A bar that presses one upright edge of a glass stack; four per set, all alike, left and right.

- Datum: y from the frame's mid-plane, z from its foot.
- Glass: outer face at y = 23.05, from z = 3 to 203. The bar may cover only the outer 20 mm of its width; a side wall stands 2 beyond the glass edge.
- Behind it are six fixed 25° ramps at 36 pitch, starting at y = 35.5, z = 0, and 27 high. They lean away from the glass going up. Their draft brings them 0.18 nearer the glass at the side wall.
- A screw with a 6 mm tip pushes down at y = 40, z = 198, with up to 420 N; about 450 N reaches the glass.
- Travel: 8 up to load glass, 3 down for thin stacks. A ledge at z = 3 is the lower limit.
- Above the bar is a roof at z = 206.5. The glass is lowered through its opening, whose edge is at y = 32.5.
- A finger pin, M5, enters from the side wall at y = 35, z = 159.
- When raised, a sprung 5 mm nub at y = 37, z = 202 must hold it up.
- In buffer, 4 to 45 °C. 6,000 a year.

The bar slides wet on its ramps under load, which suits acetal: low friction, and it hardly swells. It is 19.4 wide, so it presses over the spacer and leaves the gel free. Six sloped teeth at the ramps' pitch spread the push over the glass's height. The foot starts at z = 6, which gives the 3 mm of downward travel.

A solid bar would sink and warp in the mould, so pockets open from the toothed side leave 3 mm side walls and a 2.5 mm floor behind the flat glass face. Ribs stand near the tooth tips.

The top edge on the glass side is bevelled at 30° to the vertical, so that a plate lowered past the raised bar is led in. Both sides have a shallow V groove at z = 194, which meets the sprung nub after 8 mm of lift. The M5 hole runs right through. With both sides alike, one moulding fits all four corners.

The model, in build123d:

```python
"""Clamp."""

from math import hypot, radians, tan
from build123d import *

DRAFT = 0.5
UP = (Align.CENTER, Align.CENTER, Align.MIN)
FOOTED = (Align.CENTER, Align.MIN)
GLASS = 4
GEL = 1
BOND = 0.05  # the spacers' glue line
CORE_Y = 14
CHAMBER_X = 83
GLASS_Y = CORE_Y + 2 * GLASS + GEL + BOND
WAVES = 6
WAVE = 36
RAMP_ANGLE = 25
VALLEY_Y = 35.5
SLOPE = tan(radians(RAMP_ANGLE))
CHEEK_H = WAVES * WAVE
WEB_X = 102
MOUTH_Y = 32.5
CLAMP_W = 19.4
CLAMP_WALL = 3
CLAMP_FLOOR = 2.5
CLAMP_FOOT = 6
TOOTH = 18
ROOT_Y = 31
CLAMP_TOP = CHEEK_H - WAVE + TOOTH
LIFT = 8
LEAD_IN_Y, LEAD_IN = MOUTH_Y - LIFT * SLOPE + 0.5, 30  # a raised clamp's bevel begins 0.5 behind the edge of the roof's opening
PIN_Y = 35
PIN_Z = 159
PIN_THREAD = 5
CLIP_Z = 202
CATCH = 1.2


def pin_core():
    with BuildPart() as core:
        with Locations(Plane.YZ), Locations((PIN_Y, PIN_Z, -CLAMP_W / 2)):
            Cone(1.9, 2.45, 3 * CLAMP_W, align=UP)
    return core.part


def lead_in(face, width):
    """The room that a clamp's bevel leaves for the glass to enter."""
    start = CLAMP_TOP - (LEAD_IN_Y - face) / tan(radians(LEAD_IN))
    with BuildPart() as room:
        with BuildSketch(Plane.YZ):
            Polygon((face, start), (LEAD_IN_Y, CLAMP_TOP), (face, CLAMP_TOP + 1), align=None)
        extrude(amount=width / 2, both=True)
    return room.part


def clamp_moulding(face):
    """A wedge bar whose flat face lies so far from the frame's mid-plane."""
    valley = VALLEY_Y - (WEB_X - CHAMBER_X) * tan(radians(DRAFT)) * hypot(1, SLOPE)
    tip, x = valley + TOOTH * SLOPE, CLAMP_W / 2
    teeth = [(valley + CLAMP_FOOT * SLOPE, CLAMP_FOOT)]
    for z in range(0, CHEEK_H - WAVE, WAVE):
        teeth += [(tip, z + TOOTH), (ROOT_Y, z + TOOTH + 2), (ROOT_Y, z + WAVE - (valley - ROOT_Y) / SLOPE)]
    groove, v = CLIP_Z - LIFT, CATCH + 1
    edge = [(x, CLAMP_FOOT), (x, groove - v), (x - CATCH, groove - 1), (x - CATCH, groove + 1), (x, groove + v),
            (x, CLAMP_TOP - CATCH), (x - CATCH, CLAMP_TOP)]
    ribs = [(CLAMP_FOOT, CLAMP_FOOT + CLAMP_WALL)] + [(z + TOOTH - 2, z + TOOTH + 1) for z in range(0, CHEEK_H - 2 * WAVE, WAVE)]
    ribs += [(PIN_Z - PIN_THREAD, PIN_Z + PIN_THREAD), (CLAMP_TOP - 4, CLAMP_TOP)]
    with BuildPart() as clamp:
        with BuildSketch(Plane.YZ):
            Polygon((face, CLAMP_FOOT), *teeth, (tip, CLAMP_TOP), (face, CLAMP_TOP), align=None)
        extrude(amount=x, both=True)
        with BuildSketch(Plane.XZ.offset(-face)):  # sides, with the grooves for the sprung nub
            Polygon(*edge, *[(-u, z) for u, z in reversed(edge)], align=None)
        extrude(amount=face - tip, taper=DRAFT, mode=Mode.INTERSECT)
        with BuildSketch(Plane.XZ.offset(-tip)):  # pockets
            for (_, low), (high, _) in zip(ribs, ribs[1:]):
                with Locations((0, low)):
                    RectangleRounded(CLAMP_W - 2 * CLAMP_WALL, high - low, 1, align=FOOTED)
        extrude(amount=tip - face - CLAMP_FLOOR, taper=DRAFT, mode=Mode.SUBTRACT)
        with Locations((0, CLAMP_FLOOR, -1.5)):  # the top pocket's floor follows the bevel
            add(lead_in(face, CLAMP_W - CLAMP_WALL))
        add(lead_in(face, 2 * CLAMP_W), mode=Mode.SUBTRACT)
        for start, height, depth in ((face, 4, face + PIN_THREAD - PIN_Y), (tip, 12, tip - PIN_THREAD - PIN_Y)):
            with BuildSketch(Plane.XZ.offset(-start)), Locations((0, PIN_Z)):  # the pin's boss is cored from both sides
                RectangleRounded(CLAMP_W - 2 * CLAMP_WALL, height, 1)
            extrude(amount=depth, taper=DRAFT, mode=Mode.SUBTRACT)
        add(pin_core(), mode=Mode.SUBTRACT)
    return clamp.part


face = GLASS_Y

with BuildPart() as clamp:
    add(clamp_moulding(face))
    with Locations(Plane.YZ), Locations((PIN_Y, PIN_Z)):
        Hole(PIN_THREAD / 2)

result = clamp.part
```
